- Keeps the short edges of a bowed steel guard from buzzing against a speaker's plastic front.
- Two per speaker, so 120,000 a year.
- Datum: the surface of the ledge that it lies on. The ledge is 3.4 mm wide at its narrowest and bowed outward to a radius of 249 mm.
- The guard's turned rim, 0.6 mm thick, ends 1.95 mm above the ledge and follows its bow. The rim's outer face is 0.6 mm in from the ledge's outer wall.
- The rim's height above the ledge scatters by 0.3 mm either way; contact must never be lost.
- Similar strips along the guard's long sides begin 73.4 mm from the middle, measured across the bow.
- Indoors, stored down to -10 °C.

The strip has to fill a 1.95 mm gap that varies by 0.3 mm. Soft self-adhesive foam 3 mm thick is squeezed by 1.05 mm, or 35%. At the limits it is squeezed by 0.75 to 1.35 mm, 25 to 45%, so it always touches and the rim never reaches the hard ledge.

It is 3 mm wide, which fits the 3.4 mm ledge and keeps the rim on the strip through 0.6 mm of shift either way, when the strip's outer edge lies against the wall. Its length is 144 mm along the curve, which ends about 2 mm short of the side strips' inner edges, measured across the bow.

It is cut straight on a steel-rule die and takes its bow as it is stuck down. At a 250 mm radius the faces stretch or shorten by only 1.5 / 250 = 0.6%. The end corners are rounded by 0.5 mm.

The part in OpenSCAD (millimetres):

```openscad
// End foam. A strip of soft foam at its free thickness, as it lies on the bowed ledge.

$fn = 96;

BOW = 255;  // radius of the grille's face
GRILLE_RIM = 4;
FOAM_W = 3;
FOAM_T = 3;
FOAM_SQUEEZE = 1.05;
FOAM_CORNER = 0.5;
FOAM_ARC = 33;
LEDGE_R = BOW - GRILLE_RIM - FOAM_T + FOAM_SQUEEZE;

half_arc = FOAM_ARC / 2;
top_r = LEDGE_R + FOAM_T;

arc_steps = 96;  // segments along the length of the strip
eps = 0.1;

// Points about the bow's centre, from angle a to b off the vertical
function arc(r, a, b) = [
    for (i = [0 : arc_steps])
        let (t = a + (b - a) * i / arc_steps)
        [r * sin(t), r * cos(t) - LEDGE_R]
];

module strip() {
    rotate([90, 0, 90])
        linear_extrude(FOAM_W, center = true)
            polygon(concat(
                arc(LEDGE_R, -half_arc, half_arc),
                arc(top_r, half_arc, -half_arc)
            ));
}

// Rounds the upright corner at +x, +y, square to the ledge
module corner_cutter() {
    translate([0, 0, -LEDGE_R])
        rotate([-half_arc, 0, 0])
            translate([FOAM_W / 2 - FOAM_CORNER, -FOAM_CORNER, LEDGE_R - eps])
                linear_extrude(FOAM_T + 2 * eps)
                    difference() {
                        square(FOAM_CORNER + eps);
                        circle(FOAM_CORNER);
                    }
}

module foam() {
    difference() {
        strip();
        for (mx = [0, 1], my = [0, 1])
            mirror([mx, 0, 0])
                mirror([0, my, 0])
                    corner_cutter();
    }
}

foam();
```
